The lower end of a greased bearing housing has to be closed so that no grease drops onto the electronics below, and so that the bearing's lock nut can be reached again for setting; 300 covers are needed a year. The housing's end face is 68 mm across with a 55 mm bore and four M3 threads on a 61.5 mm circle, and out of it hang a 45 mm lock nut, down to 11.5 mm below the face, and a 30 mm spindle end, down to 12.5, both turning at 18 rpm. The press's thrust goes into the housing and never reaches the cover, and a motor's side stands 36 mm from the axis.

Only grease rests on this part, so it can be thin and light: a flanged cup turned from 6061-T6 bar, with walls and floor of 2 mm.

The cup is 50 mm across inside, which leaves 2.5 mm round the lock nut. Its floor lies 14 mm below the housing's face, 1.5 clear of the spindle's end.

Outside, the cup is 54 mm across. The M3 screws stand on a 61.5 mm circle and their heads are 5.5 wide, so they clear the cup by 1 mm and can sit on the flange without notches.

The flange is 3 mm thick and 68 across, flush with the housing. That covers the full end face and still passes the motor with 2 mm to spare. Four screws let the cover come off whenever the bearing's play has to be set.

The model, in FreeCAD:

```python
"""Bearing cover."""

import math
import FreeCAD as App
import Part
from FreeCAD import Vector

CLEARANCE = {2: 2.4, 3: 3.4, 4: 4.5, 5: 5.5, 6: 6.6, 8: 9}
EDGE = 0.5
HOUSING_D = 68
COVER_D, COVER_H, COVER_FLANGE_T, COVER_WALL, COVER_PCD = 54, 16, 3, 2, 61.5


def rims(part, *places):
    """The round edges about the z axis at each (diameter, z)."""
    return [e for e in part.Edges if isinstance(e.Curve, Part.Circle) and any(abs(2 * e.Curve.Radius - d) < 0.2 and (e.Curve.Center - Vector(0, 0, z)).Length < 0.01 for d, z in places)]


def ring_of(pcd, start=0):
    """Four places on a bolt circle."""
    return [(pcd / 2 * math.cos(math.radians(start + 90 * k)), pcd / 2 * math.sin(math.radians(start + 90 * k))) for k in range(4)]


flange = Part.makeCylinder(HOUSING_D / 2, COVER_FLANGE_T, Vector(0, 0, -COVER_FLANGE_T))
body = Part.makeCylinder(COVER_D / 2, COVER_H, Vector(0, 0, -COVER_H))
cover = flange.fuse(body).removeSplitter()
cover = cover.makeChamfer(EDGE, rims(cover, (COVER_D, -COVER_H), (HOUSING_D, -COVER_FLANGE_T)))

bore_depth = COVER_H - COVER_WALL
cover = cover.cut(Part.makeCylinder(COVER_D / 2 - COVER_WALL, bore_depth, Vector(0, 0, -bore_depth)))
for x, y in ring_of(COVER_PCD, 45):
    cover = cover.cut(Part.makeCylinder(CLEARANCE[3] / 2, COVER_H, Vector(x, y, -COVER_H)))

result = cover
Part.show(result)
```
